A camera drone stands on four of these legs, 2,000 a year in all, each hung under a 10 mm square arm whose underside is 280 mm above the ground. Measured from the aircraft's axis, clamps over the arm bring M3 screws down at radii 120 and 157, 10.5 mm either side of the arm's centre line; the arm's lower wall, 1.5 mm thick, has a 3.2 mm locating hole at 138, the foot belongs near 277, and the space from 112 to 320 is free. A 1 m/s landing on hard ground loads each foot with 124 N, or 183 N if only two legs touch, and it should sink less than 20 mm because the camera hangs 28 mm up; expect damp mornings and 40 °C afternoons.

The leg has to be a spring that doesn't buckle. I make it a lattice: two chords that run together at the ankle, joined by nine rungs. Landing compresses the outer chord, so it is 4 mm thick and the inner one 3. The leg stays 13 mm wide down to 90 mm above the ground, against sideways buckling, then narrows to 8 at the foot.

I estimate 9.6 N/mm and buckling at 213 N, both to be tested. That gives 19 mm of sink at 183 N. Glass-filled polyamide would lose about a third of its stiffness in damp air, and its buckling load with it, so I choose PBT-GF30.

It is injection-moulded flat, with 1° of draft from a middle parting plane, or half that at the lugs. The 5.5 mm head is chamfered and cored over the chords' roots, which would otherwise sink. Lugs 29 mm wide take the screws, whose holes are drilled because they run across the mould's opening. A 3 mm peg locates the leg in the arm, and the foot is an open loop.

CAD program (build123d, mm):

```python
"""Leg."""

import math
from build123d import *

M3_CLEAR = 3.2
DRAFT = 1
ARM = 10
SHORT_WALL = 1.5  # the short arms carry the legs
ARM_Z = 285
HEAD_W, FOOT_W, TAPER_Z = 13, 8, 90  # a leg keeps its head's width down to this height, against buckling sideways
INNER_CHORD, OUTER_CHORD, RUNG = 3, 4, 2  # the outer chord is the one that a landing compresses
LEG_TOP = ARM_Z - ARM / 2
HEAD_T, HEAD_FROM, HEAD_TO = 5.5, 113, 163
HEAD_CHAMFER, CORE_R, CORE_D, CORE_DEPTH = 3.5, 140, 2, 5  # thin the head over the chords' roots, which would sink
INNER_ROOT, OUTER_ROOT = 114, 143  # outer faces of both chords under the head
FOOT_R, FOOT_L, FOOT_H, FOOT_WALL = 277, 25, 13, 2.4
ANKLE_R, ANKLE_W = 274, 5
RUNGS = ((236, 257), (223, 223), (192, 209), (178, 178), (147, 159), (134, 134), (109, 117), (90, 90), (65, 70))  # heights at inner and outer chord
SLIT_END = 45
CLAMP_R, CLAMP_L, CLAMP_W, CLAMP_SCREW_Y = (120, 157), 10, 29, 10.5
PEG_R, PEG_D = 138, 3  # keys the leg in the arm's lower wall


def chord_point(side, z, inset=0):
    """A point at height z on the leg's inner (-1) or outer (+1) face, or inset from it."""
    root, ankle = (INNER_ROOT if side < 0 else OUTER_ROOT), ANKLE_R + side * ANKLE_W / 2
    lean = (ankle - root) / (LEG_TOP - HEAD_T - FOOT_H)
    return ankle - lean * (z - FOOT_H) - side * inset * math.hypot(1, lean) - FOOT_R, z


def window_corner(side, z):
    """The outer chord thins to the inner one's wall toward the ankle, where the two run together."""
    outer = INNER_CHORD + (OUTER_CHORD - INNER_CHORD) * min((z - SLIT_END) / (TAPER_Z - SLIT_END), 1)
    return chord_point(side, z, INNER_CHORD if side < 0 else outer)


def leg_moulding():
    """A lattice in the XY plane with its foot at the origin, drafted to both sides. y is up from the ground; x points outward from radius 277."""
    under_head = LEG_TOP - HEAD_T
    edges = [(under_head, under_head)]
    for inner, outer in RUNGS:
        edges += [(inner + s * RUNG / 2, outer + s * RUNG / 2) for s in (1, -1)]
    edges.append((SLIT_END, SLIT_END + 1))
    with BuildPart() as leg:
        with BuildSketch():
            Polygon(chord_point(-1, FOOT_H - 1), chord_point(1, FOOT_H - 1), chord_point(1, under_head), chord_point(-1, under_head), align=None)
            with Locations((HEAD_FROM - FOOT_R, under_head)):
                Rectangle(HEAD_TO - HEAD_FROM, HEAD_T, align=(Align.MIN, Align.MIN))
            with Locations((0, FOOT_H / 2)):
                SlotOverall(FOOT_L, FOOT_H)
        extrude(amount=HEAD_W / 2, taper=DRAFT)
        for top, bottom in zip(edges[::2], edges[1::2]):
            with BuildSketch(Plane.XY.offset(HEAD_W / 2)) as window:
                Polygon(window_corner(-1, bottom[0]), window_corner(1, bottom[1]), window_corner(1, top[1]), window_corner(-1, top[0]), align=None)
                fillet(window.vertices(), min(1.2, 0.25 * window.edges().sort_by(SortBy.LENGTH)[0].length))
            extrude(amount=-HEAD_W / 2, taper=DRAFT, mode=Mode.SUBTRACT)
        with BuildSketch(Plane.XY.offset(HEAD_W / 2)):
            with Locations((0, FOOT_H / 2)):
                SlotOverall(FOOT_L - 2 * FOOT_WALL, FOOT_H - 2 * FOOT_WALL)
        extrude(amount=-HEAD_W / 2, taper=DRAFT, mode=Mode.SUBTRACT)
        with BuildSketch(Plane.XY.offset(HEAD_W / 2)):  # cored over the outer chord
            with Locations((CORE_R - FOOT_R, LEG_TOP - HEAD_T / 2)):
                Circle(CORE_D / 2)
        extrude(amount=-CORE_DEPTH, taper=DRAFT, mode=Mode.SUBTRACT)
        with BuildSketch(Plane.YZ):  # narrower toward the foot
            Polygon((-1, FOOT_W / 2), (FOOT_H, FOOT_W / 2), (TAPER_Z, HEAD_W / 2), (TAPER_Z, HEAD_W), (-1, HEAD_W), align=None)
        extrude(amount=FOOT_R, both=True, mode=Mode.SUBTRACT)
        with BuildSketch():  # lugs for the clamps' screws
            with Locations(*[(r - FOOT_R, LEG_TOP - HEAD_T / 2) for r in CLAMP_R]):
                Rectangle(CLAMP_L, HEAD_T)
        extrude(amount=CLAMP_W / 2, taper=DRAFT / 2)
        with BuildSketch(Plane.XY.offset(CLAMP_W / 2)):  # chamfer over the inner chord
            with Locations((HEAD_FROM - FOOT_R, LEG_TOP)):
                RegularPolygon(HEAD_CHAMFER, 4)
        extrude(amount=-CLAMP_W / 2, taper=DRAFT / 2, mode=Mode.SUBTRACT)
        mirror(about=Plane.XY)
        with Locations(Location((PEG_R - FOOT_R, LEG_TOP, 0), (90, 0, 0))):
            Cylinder(PEG_D / 2, 2 * SHORT_WALL)
    return leg.part


moulding = leg_moulding()
with BuildPart() as leg:
    add(moulding)
    with Locations(*[Location((r - FOOT_R, LEG_TOP, s * CLAMP_SCREW_Y), (-90, 0, 0)) for r in CLAMP_R for s in (-1, 1)]):
        Hole(M3_CLEAR / 2, HEAD_T)

result = leg.part
```
